A cabinet door has a stay whose far pin slides along the door. We need the piece on the door that guides this pin and stops the door at 100°.

Datum: the hinge axis, and the upper face of the door's lower flange. That flange reaches 10 inward of the axis line. The pin runs parallel to the door, 30 inward of the axis: 425 from it when shut, 235.6 at 100°. The pin is a shoulder of 6 diameter and 4.5 long, with a 10 head below. A disc spring of 12.5 diameter, 0.35 thick, rides on top, presses with 145 N and needs 0.5 of the shoulder.

Someone leaning on the open door puts 900 N on the pin. Two doors a machine, 600 a year.

The pin's line lies 20 beyond the flange, so the guide is a flat plate that laps the flange by 18 and reaches inward with a slot. The 4.5 shoulder less 0.5 for the spring leaves 4 for the plate. I cut it by laser from 4 mm S235, weld it to the door and powder-coat the two together. Coated all over, the plate can jam the pin: powder adds about 0.08 a face and the sheet may run 0.2 over, which leaves the spring 0.14, less than its own thickness. So I measure the sheet before cutting and take only 3.9 to 4.1, and a strip 14 wide and 206 long over the slot is masked on both faces before coating. That leaves the spring 0.4 to 0.6. The strip stays bare steel, and a film of grease keeps it from rusting.

The slot is 6.3 wide. Its end near the hinge meets the pin at 100° and is the door's stop; at the other end the pin keeps about 2 in hand when the door is shut, so the slot doesn't keep the door from closing. At 900 N the pin bears on 6 x 4 mm, or 38 MPa.

The plate is 223 x 50. It goes on 12 past the slot's middle line, so the disc spring bears on metal on both sides of the slot, and leaves 13 beyond each end of it.

CAD program (CadQuery, mm):

```python
"""Stay track.

The origin is the middle of the slot, on the face that lies on the flange: 331.3 from the hinge axis along the door, and 30 inward of it.
y points inward and z up. DOOR_PIVOT and STAY_PIN are measured from the machine's middle and the door's outer face.
Before powder coating, a strip 206 x 14 about the slot's middle is masked on both faces; it is greased afterwards.
"""

import math
import cadquery as cq

SHEET = 2  # thickness of the door's sheet
DOOR_PIVOT, PIVOT_D = (885, 14), 6
DOOR_SWING = 100
STAY_PIN, STAY, STAY_T = (760, 44), (300, 16, 5), 4  # door stay: its fixed pin, its sizes, and the thickness of this plate, whose sheet must measure 3.9 to 4.1


def stay_reach(swing):
    """How far from the door's pivot the stay's sliding pin stands along the door."""
    x, y = DOOR_PIVOT[0] - STAY_PIN[0], STAY_PIN[1] - DOOR_PIVOT[1]
    angle = math.radians(swing)
    seen_x = x * math.cos(angle) - y * math.sin(angle)
    seen_y = x * math.sin(angle) + y * math.cos(angle)
    return seen_x + math.sqrt(STAY[0] ** 2 - (seen_y - y) ** 2)


STAY_SLOT = round(stay_reach(0) - stay_reach(DOOR_SWING), 1) + 2  # the pin's travel and 2 in hand; the end near the hinge stops the door

front, rear = 3 * SHEET - STAY_PIN[1], 12

track = (
    cq.Workplane("XY")
    .center(0, (front + rear) / 2)
    .rect(STAY_SLOT + 2 * 16, rear - front)
    .extrude(STAY_T)
    .edges("|Z")
    .fillet(5)
)
slot = (
    cq.Workplane("XY")
    .slot2D(STAY_SLOT - 0.3 + PIVOT_D + 0.3, PIVOT_D + 0.3)
    .extrude(STAY_T)
)

result = track.cut(slot)
```
